- Lines one side of the bolt hole in a helicopter main blade's root, and fills the gap to the fork that holds the blade. Each blade has two, one from above and one from below.
- Blade root: carbon fibre, 18 mm thick, with a 12 mm hole.
- Fork: 26.4 mm between its tines, with the blade in the middle.
- Bolt: 6 mm ground shank through tines and blade. Tightened, it gives the friction that holds the folded blade.
- Each blade pulls outward with 5.0 kN at 1,300 rpm, shared by its two bushes.
- The blade is swung by hand for transport, and is replaced as a whole after damage.
- Rain and crop chemicals. 800 a year.

Straight on the carbon, the bolt would press with 5000/(6 x 18) = 46 MPa and wear the hole as the blade is swung. A spigot of 11.9 mm, 8.8 mm long, spreads each half of the pull to 2500/(11.9 x 8.8) = 24 MPa.

I turn the bush from 6061 bar in one piece with its flange. The flange is 4.2 mm high, so that two of them and the root fill the fork's 26.4 mm. The tines then clamp metal, and tightening the bolt doesn't bend them.

The two spigots stop 0.4 mm short of each other, so both flanges seat on the blade. The flange is 26 mm across at the blade and tapers to 20 mm at the tine. The spigot has 0.1 mm of play for adhesive and a tapered nose to enter the hole. The bore is 6.05 mm, a close fit on the ground shank.

I have the bush anodised 10 µm thick. Bare aluminium corrodes against carbon once rain or spray gets between them, which would loosen it in the hole, and a film of adhesive only 0.05 mm thick can't be trusted to part them. The anodising takes only about 0.01 mm off the bore, which still clears the 6 mm shank. When the bush is glued in, a bead of the adhesive all round the flange's edge seals it on the blade.

The model, in CadQuery:

```python
"""Blade bush. Anodised 10 µm thick, and sealed with adhesive round the flange's edge, against corrosion on the carbon."""

import cadquery as cq

FORK_GAP = 26.4
ROOT_T = 18

flange, spigot = (FORK_GAP - ROOT_T) / 2, ROOT_T / 2 - 0.2
piece = (
    cq.Workplane("XZ")
    .polyline([(3.025, -spigot), (5.6, -spigot), (5.95, 0.4 - spigot), (5.95, 0), (13, 0), (13, 1.5), (10, flange), (3.025, flange)])
    .close()
    .revolve(360, (0, 0, 0), (0, 1, 0))
)

result = piece
```
